The nose of a robotic mower rolls on two wide swivelling wheels. Each wheel is hollow and made of two identical pieces, joined for good at its middle plane; this is that piece.

- Axle: a fixed 10 mm stainless pin, 37.5 mm above the ground.
- Washers stand 20.3 and 20.4 mm from the middle plane, and keep the wheel in place sideways.
- The leg that carries the axle passes 37 mm from the middle plane, on one side.
- Load: up to 50 N per wheel, with knocks from kerbs and roots at 0.5 m/s.
- It must not cut tracks into soft lawn, or scrape when it swivels.
- Mud, water and grass, with no grease.
- 40,000 pieces a year.

To spare the lawn, the wheel is a barrel 75 mm across and 50 wide, so each piece is 25 mm deep once welded. The tread curves from 37.5 mm radius at the middle to 32 near the side, which lets it swivel without an edge digging in.

PA6 takes knocks, slides on stainless without grease and welds well. Walls are 2.8 mm. Rim and hub both reach the middle plane, so the weld joins them in two rings and the wheel becomes a closed box. Ending flush there, they would have no stock to melt, so both are moulded 0.5 mm past it; the bosses of peg and socket end on the plane and stop the press there. The weld also squeezes a bead of about 1 mm into the bore, where a plain bore has only 0.3 mm of room round the axle. So the bore opens to 12.5 mm over its last 1.5 mm, which leaves 1.1 mm even where the wheel rests on the axle, and 1.7 mm of the hub's wall to weld. The rim squeezes out such a bead too, which would run round the middle of the tread as a ridge and press into the lawn; it is trimmed flush after welding.

From the middle plane the hub is 19.6 mm long, which leaves 0.7 mm to the nearer washer. The wet asks for that: soaked through, PA6 grows about 2.5%, so two hubs of 20 mm would gain 1.0 mm, where the washers would leave them 0.7 mm in all, and the wheel would jam. At 19.6 mm there is 1.5 mm in all when dry, and 0.5 mm when soaked. The hub's bore is 10.3 mm at the outer end and widens slightly toward the recess at the weld. Four ribs on the outside tie hub to rim. On the welding face a 3.9 mm peg stands opposite a 4 mm socket, so two pieces from one mould locate each other when one is turned over.

The model, in OpenSCAD:

```openscad
// Caster wheel half. One half of the barrel; the two are welded on z = 0.

$fn = 96;
eps = 0.01;

caster_r = 37.5;
caster_width = 50;
caster_hub = 19.6;  // from the middle plane; soaked, it still turns freely between its washers
weld_stock = 0.5;  // rim and hub melt by this much, until the bosses meet on z = 0
bead_room = [6.25, 1.5];  // radius and depth of the recess that holds the weld's bead clear of the axle
stem_d = 10;

half = caster_width / 2;
wall = 2.8;
bore = stem_d / 2 + 0.15;

// Centre of the circle through three points
function centre(a, b, c) =
    let (d = 2 * (a.x * (b.y - c.y) + b.x * (c.y - a.y) + c.x * (a.y - b.y)))
    [(a * a * (b.y - c.y) + b * b * (c.y - a.y) + c * c * (a.y - b.y)) / d,
     (a * a * (c.x - b.x) + b * b * (a.x - c.x) + c * c * (b.x - a.x)) / d];

// Points of the arc from a through b to c, bulging toward +x
function arc(a, b, c, steps = 24) =
    let (m = centre(a, b, c), r = norm(a - m),
         from = atan2(a.y - m.y, a.x - m.x), to = atan2(c.y - m.y, c.x - m.x))
    [for (i = [0:steps]) let (t = from + (to - from) * i / steps) m + r * [cos(t), sin(t)]];

// A round boss or core pin, d across at z0, tapering toward z1
module pin(x, y, z0, z1, d, draft = 0.6) {
    length = abs(z1 - z0);
    tip = d / 2 - length * tan(draft);
    translate([x, y, min(z0, z1)])
        cylinder(h = length, r1 = z1 > z0 ? d / 2 : tip, r2 = z1 > z0 ? tip : d / 2);
}

// A profile of (radius, z) points, revolved about z
module turned(profile) {
    rotate_extrude($fn = 192) polygon(profile);
}

// A straight radial rib from radius r0 to r1, standing on z0
module rib(r0, r1, z0, z1, thick = 2.2, draft = 0.7) {
    top = thick / 2 - (z1 - z0) * tan(draft);
    translate([r0, 0, 0]) rotate([90, 0, 90])
        linear_extrude(r1 - r0)
            polygon([[-thick / 2, z0], [thick / 2, z0], [top, z1], [-top, z1]]);
}

module barrel() {
    turned(concat(
        arc([caster_r, 0], [caster_r - 1.6, 12], [caster_r - 5.5, half - 2]),
        [
            [caster_r - 7.5, half],
            [caster_r - 10, half],
            [caster_r - 11, caster_hub - 1],
            [13, caster_hub - 1],
            [12.6, caster_hub],
            [bore, caster_hub],
            [bore + 0.17, bead_room[1]],
            bead_room,
            [bead_room[0], -weld_stock],
            [bore + wall, -weld_stock],
            [bore + wall + 0.3, caster_hub - 1 - wall],
            [caster_r - 8.6, caster_hub - 1 - wall],
            [caster_r - 8, half - 5]
        ],
        arc([caster_r - 7.2, half - 5], [caster_r - 4.3, 11], [caster_r - wall, 0]),
        [
            [caster_r - wall, -weld_stock],
            [caster_r, -weld_stock]  // the bead outside is trimmed flush after welding
        ]
    ));
}

module web() {
    turned([
        [12, caster_hub - 2],
        [caster_r - 9.8, caster_hub - 2],
        [caster_r - 9.8, half - 2],
        [12, caster_hub - 0.3]
    ]);
}

difference() {
    union() {
        barrel();
        for (y = [20, -20]) pin(0, y, caster_hub - 2, 0, 8.6, 0.5);
        intersection() {
            web();
            for (k = [0:3])
                rotate(45 + 90 * k) rib(11, caster_r - 8, caster_hub - 2.5, half, 1.8);
        }
        pin(0, 20, eps, -3, 3.9, 1);  // peg and socket locate the halves
    }
    pin(0, -20, -eps, 3.4, 4, 0.5);
    pin(0, 20, caster_hub, 2, 4.6, 0.5);
    pin(0, -20, caster_hub, 5.4, 4.6, 0.5);
}
```
